In a model steam engine's reversing gear, a small block slides in a curved slot and passes the motion to the valve. The slot is 4.7 mm wide on a 43 mm radius, with round ends, in a brass link 2 mm thick. The block turns on a 2.96 mm pin in a fork whose gap is 2.1 mm. In full gear it slides to and fro at each turn, and the pin's centre comes to within 3.6 mm, along the arc, of the centre of the slot's end radius. It must not knock there. The valve's drag puts 9 N on it, reversing, at up to 1,200 rpm. It is oiled by hand. The yearly number is 50.

Length is the real choice here. Long flanks wear slowly but bring the block nearer to the slot's end. I make them 3 mm long, 2 degrees either side of the pin on the 43 mm radius. That leaves 3.6 - 1.5 = 2.1 mm before the end, enough for the tolerances of the linkage. The pressure on a flank is 9 N / (3 x 2 mm) = 1.5 MPa, which is light for oiled bronze.

The flanks follow the slot's curve, so they bear along their length. At 4.62 mm wide the block has 0.08 mm of play. Beyond the flanks it is rounded like the slot's ends, then cut off at 7 mm overall.

It is as thick as the link, 2 mm, and the 3 mm pin hole leaves 0.8 mm of wall. Phosphor bronze suits the brass link. Outline and reamed hole are cut in one set-up, so that the curve stays true to the pin.

The model, in OpenSCAD:

```openscad
// Die block.

$fn = 96;

MILLED_PLAY = 0.08;
LINK_R = 43;
LINK_T = 2;
LINK_SLOT = 4.7;
DIE_ANGLE = 2;
DIE_L = 7;
PIN_D = 3;

half_w = (LINK_SLOT - MILLED_PLAY) / 2;

// Centre of the round end of the block before it is cut to length
end_x = LINK_R * sin(DIE_ANGLE);
end_y = LINK_R * cos(DIE_ANGLE) - LINK_R;

// Points of an arc from angle a0 to a1, without the last one
function arc(centre, r, a0, a1, n = $fn / 2) =
    [for (i = [0 : n - 1])
        let (a = a0 + (a1 - a0) * i / n)
        centre + r * [cos(a), sin(a)]];

module curved_slug() {
    polygon(concat(
        arc([0, -LINK_R], LINK_R + half_w, 90 + DIE_ANGLE, 90 - DIE_ANGLE),
        arc([end_x, end_y], half_w, 90 - DIE_ANGLE, -90 - DIE_ANGLE),
        arc([0, -LINK_R], LINK_R - half_w, 90 - DIE_ANGLE, 90 + DIE_ANGLE),
        arc([-end_x, end_y], half_w, 270 + DIE_ANGLE, 90 + DIE_ANGLE)
    ));
}

module die() {
    linear_extrude(height = LINK_T)
        difference() {
            intersection() {
                curved_slug();
                square(DIE_L, center = true);
            }
            circle(d = PIN_D);
        }
}

die();
```
